- Job: the main body of a lab adapter. It joins a flask's ground socket to a screwed-on hose connection and carries gas or vacuum between them.
- Below: a 24/40 socket, 24 mm at the wide end, 40 mm long, taper 1:10. A user's joint clip must catch behind the wide end.
- Above, measured down from the top face: a GL14 cap (14 x 2.5 mm, right hand) whose thread spans 0.55 to 8.75 mm when closed. Its skirt ends at 10.75 mm and may go 0.3 mm lower.
- A rubber washer, 11 mm outside, seals on the top face. An 8 mm bead below it must enter the opening and be centred there.
- Height: 96 mm at most.
- Loads: full vacuum to 0.2 bar over; 0.8 N m from the cap, with about 250 N along the axis.
- Liquid inside must be visible and drain down.
- -20 to 200 °C, autoclave, water, ethanol. 2,000 a year.

The contents must stay visible at 200 °C, so the body is borosilicate glass. It is worked on a glass lathe from two tubes, annealed, and ground on the cone.

- **Cone:** 20 to 24 mm over 40 mm, above a 1 mm rounded tip. It steps in by 0.7 mm a side for the clip, then narrows to a 22 mm body, which lets the grinding wheel run out.
- **Body:** the 2.2 mm wall sees only 0.1 × 11 / 2.2 = 0.5 MPa under vacuum. A hemispherical shoulder and blended corners avoid sharp changes in the glass.
- **Neck:** 12 mm outside. The 8.5 mm bore centres the bead with 0.25 mm a side, then widens to 9 mm below the seam so that liquid drains. At the 1.5 mm wall, 0.8 N m gives 3.4 MPa of shear.
- **Thread:** full from 1.9 to 9 mm below the rim, so 2.7 turns engage. It runs out in a cone with a blended tail.
- **Rim:** flat, with 0.3 mm rounded edges, for the washer.

The part in FreeCAD (millimetres):

```python
"""Glass body. Heights run up from the lower end of the tip; the top face, the brief's datum, is at GLASS_H."""

import math
import FreeCAD as App
import Part
from FreeCAD import Vector

CONE_D, CONE_L, CONE_TAPER = 24, 40, 0.1  # standard taper 24/40, ASTM E676
TIP_H, TIP_R = 1, 0.8  # fire-polished tip below the grinding
BODY_D, BODY_WALL, BODY_BLEND = 22, 2.2, 10  # the same wall runs on through the cone
STEP_D, STEP_H, FLARE_H = 22.6, 1, 5  # step above the cone, for a joint clip
DOME_Z, DOME_BLEND = 51, 3
NECK_D, NECK_BORE = 12, 8.5
SEAM_Z, SEAM_L, SEAM_BORE = 68, 2.5, 9  # the bore is blown wider below the fused seam
THREAD_D, PITCH = 14, 2.5  # GL14 round thread, DIN 168: neck 13.8 and cap 14.2, both drawn plain at 14
GLASS_H = 84.5
THREAD_Z = 75.5  # lower end of the full thread
TAIL_Z, TAIL_BLEND = 72, 3  # the tooled thread runs out in a cone all round the neck
TAIL_W, TAIL_H, TAIL_OFFSET = 2.2, 0.3, 0.25  # its last turn dies into that cone below the cap
RIM_H, THREAD_LEAD, RIM_R = 1, 0.9, 0.3  # plain rim above the thread
CONE_TOP = TIP_H + CONE_L
CONE_SMALL_D = CONE_D - CONE_TAPER * CONE_L
THREAD_TOP = GLASS_H - RIM_H - THREAD_LEAD


def arc(centre, start, end):
    """The shorter arc about a centre."""
    middle = (start - centre + end - centre).normalize() * (start - centre).Length
    return Part.Arc(start, centre + middle, end).toShape()


def blended_line(points, blends):
    """Edges through the points (radius, height), with the corners in blends rounded."""
    edges = []
    vectors = [Vector(r, 0, z) for r, z in points]
    start = vectors[0]
    for i in range(1, len(points) - 1):
        corner = vectors[i]
        if points[i] not in blends:
            edges.append(Part.LineSegment(start, corner).toShape())
            start = corner
            continue
        radius = blends[points[i]]
        back = (vectors[i - 1] - corner).normalize()
        ahead = (vectors[i + 1] - corner).normalize()
        half = back.getAngle(ahead) / 2
        first = corner + back * (radius / math.tan(half))
        last = corner + ahead * (radius / math.tan(half))
        centre = corner + (back + ahead).normalize() * (radius / math.sin(half))
        edges += [Part.LineSegment(start, first).toShape(), arc(centre, first, last)]
        start = last
    edges.append(Part.LineSegment(start, vectors[-1]).toShape())
    return edges


def dome_meets(dome_r, tube_r):
    """The shoulder's hemisphere, its blend into a tube, and the point where the tube starts."""
    blend_r = tube_r + DOME_BLEND
    blend_z = DOME_Z + ((dome_r + DOME_BLEND)**2 - blend_r**2) ** 0.5
    dome_centre, blend_centre = Vector(0, 0, DOME_Z), Vector(blend_r, 0, blend_z)
    touch = dome_centre + (blend_centre - dome_centre) * (dome_r / (dome_r + DOME_BLEND))
    dome = arc(dome_centre, Vector(dome_r, 0, DOME_Z), touch)
    blend = arc(blend_centre, touch, Vector(tube_r, 0, blend_z))
    return dome, blend, (tube_r, blend_z)


def glass_section(stock=0):
    """Half section of the glass, with grinding stock on the cone."""
    body_r, room_r = BODY_D / 2, BODY_D / 2 - BODY_WALL
    mouth = (CONE_SMALL_D / 2 - BODY_WALL, 0)
    tip = (CONE_SMALL_D / 2 - TIP_H, 0)
    waist = [(CONE_D / 2 - BODY_WALL, CONE_TOP - STEP_H), (room_r, CONE_TOP + FLARE_H)]
    flare = [(STEP_D / 2, CONE_TOP + STEP_H), (body_r, CONE_TOP + FLARE_H)]
    outer_dome, outer_blend, shoulder = dome_meets(body_r, NECK_D / 2)
    inner_dome, inner_blend, throat = dome_meets(room_r, SEAM_BORE / 2)
    tail = (NECK_D / 2, TAIL_Z)
    rim = [(NECK_D / 2, GLASS_H), (NECK_BORE / 2, GLASS_H)]
    body = blended_line(
        [(room_r, DOME_Z), *reversed(waist), mouth, tip, (CONE_SMALL_D / 2 + stock, TIP_H),
         (CONE_D / 2 + stock, CONE_TOP), *flare, (body_r, DOME_Z)],
        {flare[0]: DOME_BLEND, waist[0]: BODY_BLEND, waist[1]: BODY_BLEND, flare[1]: BODY_BLEND,
         mouth: TIP_R, tip: TIP_R})
    neck = blended_line(
        [shoulder, tail, (THREAD_D / 2, THREAD_Z), (THREAD_D / 2, THREAD_TOP),
         (NECK_D / 2, GLASS_H - RIM_H), *rim, (NECK_BORE / 2, SEAM_Z + SEAM_L), (SEAM_BORE / 2, SEAM_Z), throat],
        {tail: TAIL_BLEND, rim[0]: RIM_R, rim[1]: RIM_R})
    return Part.Face(Part.Wire(body + [outer_dome, outer_blend] + neck + [inner_blend, inner_dome]))


glass = glass_section().revolve(Vector(0, 0, 0), Vector(0, 0, 1), 360)

# Tail of the thread: a blended ridge that rises out of the run-out cone and sinks into it again
run_out = math.degrees(math.atan((THREAD_D - NECK_D) / 2 / (THREAD_Z - TAIL_Z)))
# makeHelix measures the height along the slope of the cone
tail = Part.makeHelix(PITCH, PITCH / math.cos(math.radians(run_out)), NECK_D / 2, run_out)
tail.translate(Vector(-TAIL_OFFSET, 0, TAIL_Z))

feet = [Vector(-TAIL_H, 0, -TAIL_W / 2), Vector(-TAIL_H, 0, TAIL_W / 2)]
crest = Part.BSplineCurve()
crest.interpolate(Points=[feet[0], Vector(0, 0, 0), feet[1]],
                  InitialTangent=Vector(0, 0, 1), FinalTangent=Vector(0, 0, 1))
root = Vector(-2 * TAIL_H, 0, 0)
ridge = Part.Wire([crest.toShape(),
                   Part.LineSegment(feet[1], root).toShape(),
                   Part.LineSegment(root, feet[0]).toShape()])
ridge.Placement = App.Placement(Vector(NECK_D / 2 - TAIL_OFFSET, 0, TAIL_Z),
                                App.Rotation(Vector(0, 1, 0), run_out))

result = glass.fuse(tail.makePipeShell([ridge], True, True)).removeSplitter()
Part.show(result)
```
